- Closes the rear of a 40 mm square servo motor over its encoder, and carries the encoder cable's outlet.
- Datum: rear face of the brake housing, z = 0, z to the rear; y points to the outlet side.
- Housing: round rim 34.6 mm, 4 mm high. M2.5 threads at (-17, 10) and (17, -10). A 1.5 mm gasket should end 1.2 mm thick.
- Tie bolt heads: 5.5 mm across, 3 mm high, at 23 mm radius, 135° and 315°.
- Motor's mounting screws: two M4 at 23 mm radius, 45° and 225°, put in from the rear past the cover. The body's corners are relieved 8 mm for them.
- Inside: circuit board 31.8 mm across, up to z = 15.2; folded wires up to z = 30.1.
- Outlet on the +y side: 7 mm cable at x = -1.5, z = 24. The outlet's M2.5 screws are at x = 6.5, z = 20 and x = -9.5, z = 28.
- Splash and dust outside. It must come off for service without loosening the tie bolts.
- The motor runs on 240 V and is earthed at its frame. Bare joint faces and the screws carry the earth on to the cover.
- 6,000 a year.

A deep, closed box with a round cavity and thick corners is a natural die casting. I use A380, painted, with 0.9° of draft outside and 1.8° in the cavity. The paint stays off the mouth and its ledge, which earths the cover on the rim. No face needs turning.

The mouth is 34.85 mm and slips over the rim. At 2.8 mm depth it steps in to 33.4 mm, and this ledge lands on the rim's top. Metal therefore stops the cover, and the gasket is always squeezed from 1.5 to 1.2 mm however hard the screws are tightened.

Two corners are notched 7.2 mm wide and 3.5 mm high over the tie bolt heads, so the bolts stay tight during service. Behind the notches, core holes 14 mm deep thin the heavy corners.

The cover is 31.8 mm long with a 2 mm end wall, which leaves the wires about 0.9 mm. Its two long screws sit in recesses 1.8 mm deep at the rear edge. The cable hole is 7.2 mm, and the outlet's threads go through the wall.

The part in CadQuery (millimetres):

```python
"""Encoder cover.

z = 0 is its front face, 1.2 mm behind the housing's rear face. The _AT stations count from the motor's front flange face.
"""

from math import cos, radians, sin, tan
import cadquery as cq

HOUSING_AT = 68
GASKET_AT = 104
COVER_AT = 105.2
END_AT = 137
OUTLET_AT = 128
SQUARE, CORNER_R = 40, 2.5
RELIEF, RELIEF_R, RELIEF_EDGE_R = 8, 5.5, 2
BOLT_R = 23
TIE_ANGLES = (135, 315)
LEAD = 0.3
CLEAR = {2: 2.2, 2.5: 2.9, 3: 3.4, 4: 4.5}  # clearance holes
CORE_DRAFT = 4
HOUSING_L = GASKET_AT - HOUSING_AT
RIM_H = 4
COVER_L, COVER_DRAFT, COVER_EDGE_R = END_AT - COVER_AT, 0.9, 1  # the sides lean for the die
COVER_MOUTH_D, COVER_CAVITY_D, COVER_CAVITY_DRAFT, COVER_END_T = 34.85, 33.4, 1.8, 2
COVER_NOTCH, COVER_NOTCH_H, COVER_NOTCH_R = 7.2, 3.5, 3.2
COVER_SCREWS, RECESS_W, RECESS_DEPTH = ((-17, 10), (17, -10)), 6, 1.8
CORNER_CORE_D, CORNER_CORE_DEPTH = 4.2, 14
BLOCK_Y = -1.5
BLOCK_SCREWS = ((-4, 8), (4, -8))
CABLE_HOLE = 7.2


def polar(r, angle):
    return r * cos(radians(angle)), r * sin(radians(angle))


def lean(height, draft):
    return height * tan(radians(draft))


def body_outline(z, inset=0.0):
    """The body's section: a square with two corners relieved for the mounting screws."""
    half = SQUARE / 2 - inset
    relief = half - RELIEF
    corner = SQUARE / 2 - CORNER_R
    inner = SQUARE / 2 - RELIEF + RELIEF_R
    near = SQUARE / 2 - RELIEF - RELIEF_EDGE_R
    far = SQUARE / 2 - RELIEF_EDGE_R
    outline = cq.Workplane("XY", origin=(0, 0, z)).moveTo(half, -corner)
    for s in (1, -1):
        outline = (
            outline.lineTo(s * half, s * near)
            .radiusArc((s * far, s * relief), -(RELIEF_EDGE_R - inset))
            .lineTo(s * inner, s * relief)
            .radiusArc((s * relief, s * inner), RELIEF_R + inset)
            .lineTo(s * relief, s * far)
            .radiusArc((s * near, s * half), -(RELIEF_EDGE_R - inset))
            .lineTo(-s * corner, s * half)
            .radiusArc((-s * half, s * corner), -(CORNER_R - inset))
        )
    return outline.close().val()


def drafted_body(z, length, draft):
    """A cast length of the body, narrowing to the rear."""
    sections = [body_outline(z), body_outline(z + length, lean(length, draft))]
    return cq.Workplane(obj=cq.Solid.makeLoft(sections, True))


def roof(z, draft=0.0, y=0.0):
    """The flat top of a body piece at z: x runs to the rear, z points out of the motor."""
    return cq.Plane(
        origin=(y, SQUARE / 2 - lean(z, draft), z),
        xDir=(0, -sin(radians(draft)), cos(radians(draft))),
        normal=(0, cos(radians(draft)), sin(radians(draft))),
    )


OUTLET_PLANE = roof(OUTLET_AT - COVER_AT, COVER_DRAFT, BLOCK_Y)
ROOF_TAP = 8  # goes through the wall at every outlet screw
RIM_TOP = HOUSING_L + RIM_H


def corner_notches():
    """Room for the tie bolts' heads."""
    notch = cq.Sketch().rect(2 * COVER_NOTCH, 2 * COVER_NOTCH).vertices().fillet(COVER_NOTCH_R)
    return (
        cq.Workplane("XY")
        .pushPoints([(-SQUARE / 2, SQUARE / 2), (SQUARE / 2, -SQUARE / 2)])
        .placeSketch(notch)
        .extrude(COVER_NOTCH_H, taper=CORE_DRAFT)
    )


COVER_MOUTH_L = HOUSING_AT + RIM_TOP - COVER_AT


def encoder_cover_casting():
    casting = drafted_body(0, COVER_L, COVER_DRAFT).faces(">Z").edges().fillet(COVER_EDGE_R)

    mouth, cavity, depth = COVER_MOUTH_D / 2, COVER_CAVITY_D / 2, COVER_L - COVER_END_T
    core = (
        cq.Workplane("XZ")
        .polyline([
            (0, 0),
            (mouth + LEAD, 0),
            (mouth + 0.05, LEAD),
            (mouth, COVER_MOUTH_L),
            (cavity, COVER_MOUTH_L),
            (cavity - lean(depth - COVER_MOUTH_L, COVER_CAVITY_DRAFT), depth),
            (0, depth),
        ])
        .close()
        .revolve(360, (0, 0), (0, 1))
    )
    casting = casting.cut(core)
    casting = casting.edges(cq.selectors.NearestToPointSelector((0, 0, depth))).fillet(1)

    casting = casting.cut(corner_notches())
    corner_cores = (
        cq.Workplane("XY", origin=(0, 0, COVER_NOTCH_H))
        .pushPoints([polar(BOLT_R - 0.5, a) for a in TIE_ANGLES])
        .circle(CORNER_CORE_D / 2)
        .extrude(CORNER_CORE_DEPTH, taper=2.6)
    )
    casting = casting.cut(corner_cores)

    for x, y in COVER_SCREWS:
        recess = (
            cq.Workplane("XY", origin=(0, 0, COVER_L))
            .center(x * SQUARE / 2 / abs(x), y)
            .slot2D(SQUARE - 2 * abs(x) + RECESS_W, RECESS_W)
            .extrude(-RECESS_DEPTH, taper=10)
        )
        casting = casting.cut(recess)
    return casting


screw_holes = cq.Workplane("XY").pushPoints(COVER_SCREWS).circle(CLEAR[2.5] / 2).extrude(COVER_L)
outlet_holes = (
    cq.Workplane(OUTLET_PLANE)
    .circle(CABLE_HOLE / 2)
    .pushPoints(BLOCK_SCREWS)
    .circle(2.5 / 2)
    .extrude(-ROOF_TAP)
)

result = encoder_cover_casting().cut(screw_holes).cut(outlet_holes)
```
